Please design the bottom of an upright oil filter, 60 a year, for a compressor's oil circuit at 20.7 bar.

The filter's can, 203.2 mm outside with a 6.5 mm wall, stands on it and never comes off. The centre of the can's lower edge is the datum. Oil arrives from below on the axis, through a steel pipe of 60.3 mm with a 52.5 mm bore. It passes into the middle of the filter element and out through its wall.

The element stands on the floor at the datum's height. It is 155 mm outside and 70 mm in the bore, and is lifted out upwards when changed. It must be centred, and sealed in its bore by an O-ring of 65 × 2.5 mm, so that no oil gets round it. The can must drain through a G1/4 plug with 12 mm of thread.

The floor has to close the can, feed the element and seal it. I turn all of that in one piece from a forged P355 disc, so the element's seat is true to the oil inlet.

The disc is 203.2 mm across, flush with the can, and 20 mm thick. A plain disc would see 1.24 × 2.07 × 95² / 20² = 58 MPa. Even doubled at the central hole, that stays far below the yield of about 345 MPa at this thickness.

A spigot 16 mm high and 69.8 mm across centres the element with 0.1 mm of play all round. Its O-ring groove has a 66 mm floor, which squeezes the 2.5 mm cord to 2 mm in the element's bore. The 52.5 mm hole continues the pipe's bore.

The G1/4 drain is tapped through at 84 mm from the axis. There it opens into the 17.6 mm gap between element and can, so the filter drains with the element in place.

CAD program (FreeCAD, mm):

```python
"""Filter floor."""

import FreeCAD as App
import Part
from FreeCAD import Vector

Z = Vector(0, 0, 1)
ORIGIN = Vector(0, 0, 0)
DN50_D, DN50_WALL = 60.3, 3.9
G14_D = 13.16
GROOVE_DEPTH = 0.8
GROOVE_WIDTH = 1.36
ELEMENT_RING_BORE, ELEMENT_RING_CORD = 65, 2.5
PISTON_RING_AT = 8
FILTER_CAN_D = 203.2
FILTER_ELEMENT = (155, 70, 600)
FILTER_FLOOR_T, FILTER_SPIGOT_L, FILTER_DRAIN = 20, 16, Vector(0, 84, 0)


def turned(profile):
    """Revolves a profile of radius and height about Z."""
    points = [Vector(r, 0, z) for r, z in profile]
    section = Part.Face(Part.makePolygon(points + points[:1]))
    return section.revolve(ORIGIN, Z, 360)


def ring_groove(bore, cord, r, middle):
    """Corners of the groove of an O-ring on a spigot."""
    width = GROOVE_WIDTH * cord
    depth = r - bore / 2 - (1 - GROOVE_DEPTH) * cord
    low, high = middle - width / 2, middle + width / 2
    return [(r, low), (r - depth, low), (r - depth, high), (r, high)]


def element_spigot():
    """It centres and seals an end of the element."""
    r = FILTER_ELEMENT[1] / 2 - 0.1
    return [
        (r, 0),
        *ring_groove(ELEMENT_RING_BORE, ELEMENT_RING_CORD, r, PISTON_RING_AT),
        (r, FILTER_SPIGOT_L - 3),
        (r - 1.5, FILTER_SPIGOT_L),
    ]


r = DN50_D / 2 - DN50_WALL
floor = turned([
    (r, -FILTER_FLOOR_T),
    (FILTER_CAN_D / 2 - 1, -FILTER_FLOOR_T),
    (FILTER_CAN_D / 2, 1 - FILTER_FLOOR_T),
    (FILTER_CAN_D / 2, 0),
    *element_spigot(),
    (r, FILTER_SPIGOT_L),
])
drain = Part.makeCylinder(G14_D / 2, FILTER_FLOOR_T + 2, FILTER_DRAIN - Z * (FILTER_FLOOR_T + 1), Z)

result = floor.cut(drain)
Part.show(result)
```
